A pipette's ground steel piston, 2.85 mm thick, is pushed down by a spindle and lifted by a return spring, and this part joins the three. Measured down from the spindle's foot, a flat point 2 mm across that also turns on the part when the volume is set, the piston's upper end lies at 1.5 mm, with a groove 2.2 mm in diameter and 1 mm wide that starts 2 mm below that end; the spring, 8 mm outside and 6.8 mm inside, bears upward at 1.5 mm with 4 to 8 N; and at full press a seal support stands 7.9 mm below. The cylinder round it is at least 8.8 mm wide, the seal drags on the piston with up to 2.5 N either way, piston and part are autoclaved together at 121 °C for 20 minutes, and the yearly quantity is 50,000.

Turning a wide head on the piston would mean cutting away most of a thick steel bar. Here the piston stays a plain ground pin, and a PVDF flange is moulded round its end. PVDF bears the 121 °C.

- **Hold:** the plastic fills the piston's groove. The seal's 2.5 N shears a ring of π × 2.85 × 1 = 9 mm², only 0.3 MPa.
- **Top:** 1.5 mm of plastic covers the piston's end. The spindle presses there with at most 8 + 2.5 = 10.5 N on 3.1 mm², or 3.4 MPa, with steel directly behind.
- **Rim:** 8.4 mm across, it covers the 8 mm spring and keeps 0.2 mm of clearance all round in the cylinder.
- **Hub:** 5 mm long, so that there are 2 mm of plastic below the groove. It tapers from 6.4 to 6 mm, which centres the spring and releases from the mould. The part is 6.5 mm high, and 1.4 mm remains to the seal support at full press.

The part in OpenSCAD (millimetres):

```openscad
// Piston flange. Drawn upward from the hub's foot at z = 0; the spindle's foot bears on the top, at z = 6.5.

$fn = 96;

PISTON_D = 2.85;
PISTON_L = 33;
PISTON_CHAMFER = [0.3, 0.6];
FLANGE_T = 1.5;
HUB_L = 5;
PISTON_GROOVE = [2.2, 1, 2];  // holds the flange: diameter, width, distance from the piston's top

eps = 0.01;

// A ground pin, with a lead-in for the seal and a groove for the flange
module piston() {
    d = PISTON_GROOVE[0];
    width = PISTON_GROOVE[1];
    below = PISTON_GROOVE[2];
    depth = PISTON_CHAMFER[0];
    length = PISTON_CHAMFER[1];
    r = PISTON_D / 2;

    difference() {
        rotate_extrude()
            polygon([
                [0, 0], [r - depth, 0], [r, length],
                [r, PISTON_L - length], [r - depth, PISTON_L], [0, PISTON_L]
            ]);
        translate([0, 0, PISTON_L - below - width])
            difference() {
                cylinder(r = PISTON_D, h = width);
                translate([0, 0, -eps])
                    cylinder(d = d, h = width + 2 * eps);
            }
    }
}

// Moulded on the piston, and the return spring's upper seat
module flange() {
    difference() {
        rotate_extrude()
            polygon([
                [0, 0], [3, 0], [3.2, HUB_L], [4.2, HUB_L],
                [4.2, HUB_L + FLANGE_T], [0, HUB_L + FLANGE_T]
            ]);
        translate([0, 0, HUB_L - PISTON_L])
            piston();
    }
}

flange();
```
